- One of two parallel rails that form the backbone of a robot's gripper frame.
- The robot plate, 60 mm long, clamps 18 mm square bars at 31 mm centres.
- Two sliding clamps, each 45 mm long, also grip the pair. Their spacing must adjust by at least 110 mm with the plate fitted.
- Each clamp squeezes the pair between top and bottom with 3 kN, half of it on each rail.
- Push-on caps cover 17 mm at each end and stand 3.5 mm beyond it. Over the caps, the limit is 360 mm.
- Both vertical sides need a full-length slot with a 6.4 mm opening for M5 slot nuts.
- Mass: no more than 0.15 kg. Oil mist, up to 50 °C.
- 600 a year.

Caps, clamps, plate and travel need 34 + 90 + 60 + 110 = 294 mm. I take 315 mm, which gives 131 mm of travel and 322 mm over the caps.

A solid 18 mm bar of that length weighs 0.28 kg, so the section has to be hollow. An extrusion in 6063-T6 gives slots and hollows in one pass, and leaves only sawing and anodising. Its area is about 140 mm², or 0.12 kg.

The slots lie on two opposite sides only. The other two faces stay closed, and take the clamps. Behind each 6.4 mm opening are 2.5 mm lips and a chamber 14.6 mm wide. The web between the chambers is 6 mm thick with a 3.4 mm hollow. The web stands in line with the squeeze, and its two 1.3 mm walls carry it. Fine 0.3 mm grooves run along the closed faces.

The model, in CadQuery:

```python
"""Spine rail, along Z, with its middle on the origin. The slots face +Y and -Y; as fitted, X is vertical."""

import cadquery as cq

RAIL = 18
SPINE_L = 315
RAIL_CORNER = 0.6
SLOT_W = 6.4
LIP_T = 2.5
CHAMBER_W = 14.6
SLOT_DEPTH = 6
CHAMBER_R = 2
CORE_W, CORE_H = CHAMBER_W, 3.4  # hollow of the web
FLUTE_W = 3.4  # hollow along each lip
FLUTE_DEPTH = 0.6
FLUTE_AT = 6.1
GROOVE_DEPTH = 0.3  # fine V lines along the closed faces
GROOVE_PITCH = 4.6
EXTRUDED_R = 0.4

length = SPINE_L
face = RAIL / 2
flute_r = (FLUTE_W**2 / 4 + FLUTE_DEPTH**2) / (2 * FLUTE_DEPTH)


def at_mouth(edge):
    """Whether a lengthwise edge is an outer corner of a slot's mouth."""
    c = edge.Center()
    return abs(abs(c.x) - SLOT_W / 2) < 0.01 and abs(abs(c.y) - face) < 0.01


mouth = cq.Workplane("XY").box(SLOT_W, SLOT_DEPTH, length).translate((0, face - SLOT_DEPTH / 2, 0))
slot = (
    cq.Workplane("XY")
    .box(CHAMBER_W, SLOT_DEPTH - LIP_T, length)
    .edges("|Z and <Y")
    .fillet(CHAMBER_R)
    .edges("|Z and >Y")
    .fillet(EXTRUDED_R)
    .translate((0, face - (SLOT_DEPTH + LIP_T) / 2, 0))
    .union(mouth)
)

flute_y = face + flute_r - FLUTE_DEPTH
flutes = (
    cq.Workplane("XY")
    .pushPoints([(i * FLUTE_AT, j * flute_y) for i in (-1, 1) for j in (-1, 1)])
    .circle(flute_r)
    .extrude(length / 2, both=True)
)
grooves = (
    cq.Workplane("XY")
    .rarray(RAIL, GROOVE_PITCH, 2, 3)
    .polygon(4, 2 * GROOVE_DEPTH)
    .extrude(length / 2, both=True)
)
core = cq.Workplane("XY").slot2D(CORE_W, CORE_H).extrude(length / 2, both=True)

result = (
    cq.Workplane("XY")
    .box(RAIL, RAIL, length)
    .edges("|Z")
    .fillet(RAIL_CORNER)
    .cut(slot)
    .cut(slot.mirror("XZ"))
    .cut(flutes)
    .edges("|Z")
    .filter(at_mouth)
    .fillet(EXTRUDED_R)
    .cut(grooves)
    .cut(core)
)
```
